- Joins a push rod to the forked tail of a robot's forearm, and so carries all the torque of the elbow.
- All positions are from the outer face of the first ear.
- First ear: 32 mm bore, from 0 to 24 mm. Second ear: the same bore, from 64 to 88 mm. Both are cast aluminium. Each outer face is 70 mm across and has six M5 threads, 12 mm deep, on a 60 mm circle.
- Rod bearing: 25 mm bore, from 29 to 59 mm. Its inner ring must be clamped.
- A sleeve in the second ear, 32 mm outside and 25 mm inside, runs from 59 to 77 mm. Its pocket ends at 71 mm, and its floor has a 9 mm hole.
- Peak load 23.4 kN across the pin, reversing; the rod swings and the pin does not.
- Must come out from one side for bearing changes. 400 yearly.

The pin has to come out from one side, so it steps down along its length: a flange, a 31.96 mm shank and a 24.99 mm journal.

The shank is 29 mm long. It fills the first ear and its shoulder meets the bearing ring. An M8 screw in the far end draws the sleeve against the ring's other side. The journal ends 1 mm short of the sleeve's pocket, so the screw clamps the ring and doesn't bottom.

Under 23.4 kN the journal sees about 250 N m at mid-bearing. With a section modulus of 1,534 mm³ that is roughly 160 MPa, which asks for tempered 42CrMo4 and not mild steel.

The flange is 72 mm across and 6 mm thick. Six M5 screws on a 60 mm circle stop the pin turning or walking out.

It is turned from bar. Shank and journal are ground in line, and the whole is blackened.

The part in build123d (millimetres):

```python
"""Tail pin. z = 0 is the flange's outer face and the pin runs toward -z; the first ear's outer face, from which the brief measures, is at z = -6."""

import math
from collections import namedtuple
from build123d import *

DOWN = (0, 0, -1)
LEFT = (0, 1, 0)
FRONT = (1, 0, 0)
HERE, CENTRE = Location(), ((0, 0),)
Round = namedtuple("Round", "x y r")  # a boss that an outline runs round
Turned = namedtuple("Turned", "outside inside rounds mouth", defaults=[(), (0, 0), 0])  # (diameter, length) steps down from z = 0; radii on the first step and the bore
Ring = namedtuple("Ring", "bore d width")
Screws = namedtuple("Screws", "m length spots stack sink washer fine", defaults=[0, Ring(0, 0, 0), 0])  # stack: from the outer face to the tapped one; fine: a pitch


def facing(way, x=0, y=0, z=0):
    """A place whose z points out of a face."""
    return Plane((x, y, z), LEFT if abs(way[0]) else FRONT, way).location


def polar(r, degrees):
    return r * math.cos(math.radians(degrees)), r * math.sin(math.radians(degrees))


def circle(d, count, start=0):
    return tuple(polar(d / 2, start + k * 360 / count) for k in range(count))


PITCH = {3: 0.5, 4: 0.7, 5: 0.8, 6: 1, 8: 1.25, 10: 1.5, 12: 1.75}
TAP_DRILL = {3: 2.5, 4: 3.3, 5: 4.2, 6: 5, 8: 6.8, 10: 8.5, 12: 10.2}
CLEARANCE = {3: 3.4, 4: 4.5, 5: 5.5, 6: 6.6, 8: 9, 10: 11, 12: 13.5}
COUNTERBORE = {3: 6, 4: 8, 5: 10, 6: 11, 8: 15, 10: 18, 12: 20}
LEAD = 0.5
LARGEST_DRILLED = 20
SLIP = 0.04
SLIDE = 0.01
SHORT = 0.5  # half the gap between the journal's end and the floor of the sleeve's pocket
B32004, B32006 = Ring(20, 42, 15), Ring(30, 55, 17)
NNF5005 = Ring(25, 47, 30)
ELBOW_SEAL = Ring(40, 55, 8)
ELBOW_SHIM, WRIST_SHIM = Ring(20, 28, 2), Ring(13, 19, 2)  # DIN 988, stacked from 0.3 to 4 in steps of 0.05 to preload a tapered pair
TAIL_HALF = 44


def cup(d, bore_d, length, floor, m):
    return Turned(((d - SLIP, length),), ((CLEARANCE[m], floor), (bore_d, length - floor)))


PIN_D = 25
PUSH_PIN_D = 32
ELBOW_PIN_D = ELBOW_SEAL.bore
CAP_SPIGOT = 1
ELBOW_SCREWS = Screws(6, 20, circle(78, 6, 30), 8)
TAIL_SCREWS = Screws(5, 16, circle(60, 6, 30), 6)
WRIST_SCREWS = Screws(6, 16, circle(52, 4), 6)
ELBOW_CAP, TAIL_CAP, WRIST_CAP = (Turned(((d, screws.stack), (hole - 0.1, CAP_SPIGOT)))
                                  for d, screws, hole in ((94, ELBOW_SCREWS, ELBOW_PIN_D), (72, TAIL_SCREWS, PUSH_PIN_D), (63, WRIST_SCREWS, PIN_D)))
ELBOW_SLEEVE, TAIL_SLEEVE, WRIST_SLEEVE = cup(ELBOW_PIN_D, B32006.bore, 33, 10, 12), cup(PUSH_PIN_D, NNF5005.bore, 18, 6, 8), cup(PIN_D, B32004.bore, 28, 6, 8)
ELBOW_DRAW, TAIL_DRAW, WRIST_DRAW = (Screws(m, length, CENTRE, shape.inside[0][1] + gap) for m, length, shape, gap in
                                     ((12, 30, ELBOW_SLEEVE, ELBOW_SHIM.width), (8, 20, TAIL_SLEEVE, 2 * SHORT), (8, 20, WRIST_SLEEVE, WRIST_SHIM.width)))
TAIL_PIN = Turned((TAIL_CAP.outside[0], (PUSH_PIN_D - SLIP, TAIL_HALF - NNF5005.width / 2),
                   (NNF5005.bore - SLIDE, NNF5005.width + TAIL_SLEEVE.outside[0][1] - TAIL_DRAW.stack)))


def tangent(a, b):
    """The straight from circle a to circle b; a positive radius lies to its left."""
    heading = math.atan2(b.y - a.y, b.x - a.x) - math.asin((b.r - a.r) / math.dist(a[:2], b[:2]))
    out = Vector(math.sin(heading), -math.cos(heading))
    return Vector(a.x, a.y) + out * a.r, Vector(b.x, b.y) + out * b.r, out


def turns(corners, inset=0):
    """Start, end, heading and radius of each arc of an outline."""
    marks = [c if isinstance(c, Round) else Round(c[0], c[1], 0) for c in corners]
    sides = [tangent(a, b) for a, b in zip(marks, marks[1:] + marks[:1])]
    arcs = []
    for corner, (_, _, before), (_, _, after) in zip(corners, sides[-1:] + sides, sides):
        centre, radius = Vector(*corner[:2]), corner[2] if len(corner) > 2 else inset
        if not isinstance(corner, Round):
            radius = math.copysign(radius, before.cross(after).Z) if len(corner) > 2 else inset
            centre -= (before + after) * (radius / (1 + before.dot(after)))
        arcs.append((centre + before * (radius - inset), centre + after * (radius - inset), Vector(-before.Y, before.X), radius - inset))
    return arcs


def outline(corners, inset=0):
    """A sketch round bosses and through corners (x, y, radius), anticlockwise."""
    arcs = turns(corners, inset)
    with BuildSketch(mode=Mode.PRIVATE) as sketch:
        with BuildLine():
            for (start, end, heading, _), (onward, *_) in zip(arcs, arcs[1:] + arcs[:1]):
                if (end - start).length > 1e-6:
                    TangentArc(start, end, tangent=heading)
                Line(end, onward)
        make_face()
    return sketch.sketch


def spun(points, place=HERE, mode=Mode.ADD):
    """A section (radius, z, corner radius) revolved about the place's z."""
    add(place * revolve(Plane.XZ * outline(points), Axis.Z, mode=Mode.PRIVATE), mode=mode)


def wall(steps, inside=False, rounds=(0, 0)):
    """The (radius, z) points down one wall of a turned piece, with a lead-in on every outer corner; rounds are radii at the first step's top and foot."""
    points, z, way = [], 0, -1 if inside else 1
    for k, (d, length) in enumerate(steps):
        rise = [way * (d - steps[n][0]) / 2 if 0 <= n < len(steps) else math.inf for n in (k - 1, k + 1)]
        top, foot = (LEAD if step > 1.5 * LEAD and not (inside and d <= LARGEST_DRILLED) else 0 for step in rise)
        points += [(d / 2, z, rounds[0])] if rounds[0] else [(d / 2 - way * top, z), (d / 2, z - top)]
        z -= length
        points += [(d / 2, z, rounds[1])] if rounds[1] else [(d / 2, z + foot), (d / 2 - way * foot, z)]
        rounds = (0, 0)
    return list(dict.fromkeys(points))


def height(shape, steps=None):
    """The length of a turned piece, or of its first steps."""
    return sum(length for _, length in shape.outside[:steps])


def turn(shape):
    spun((wall(shape.inside, True, (shape.mouth,) * 2) or [(0, 0), (0, -height(shape))]) + wall(shape.outside, rounds=shape.rounds)[::-1])


def drill(place, spots, d, depth):
    with Locations(*(place * Pos(*spot) for spot in spots)):
        Cylinder(d / 2, depth, align=(Align.CENTER, Align.CENTER, Align.MAX), mode=Mode.SUBTRACT)


def thread_pitch(screws):
    return screws.fine or PITCH[screws.m]


def tap_drill(screws):
    return screws.m - screws.fine if screws.fine else TAP_DRILL[screws.m]


def thread_depth(screws):
    return math.ceil(screws.length + screws.sink - screws.washer.width - screws.stack + 2 * thread_pitch(screws))


def tap(place, screws, through=0):
    """Tapped holes in the face at the place: blind, or through a wall of that thickness."""
    drill(place, screws.spots, screws.m, through or thread_depth(screws))
    if not through:
        drill(place, screws.spots, tap_drill(screws), thread_depth(screws) + 2 * thread_pitch(screws))


def counterbore(screws):
    return max(COUNTERBORE[screws.m], screws.washer.d + 1)


def clear(place, screws, through=0):
    """Clearance holes, counterbored where the heads are sunk."""
    drill(place, screws.spots, CLEARANCE[screws.m], through or screws.stack)
    if screws.sink:
        drill(place, screws.spots, counterbore(screws), screws.sink)


def far_end(shape):
    return facing(DOWN, z=-height(shape))


shape = TAIL_PIN
cleared = [(HERE, TAIL_SCREWS)]
tapped = [(far_end(TAIL_PIN), TAIL_DRAW)]

with BuildPart() as piece:
    turn(shape)
    for place, screws in cleared:
        clear(place, screws)
    for place, screws in tapped:
        tap(place, screws)

result = piece.part
```
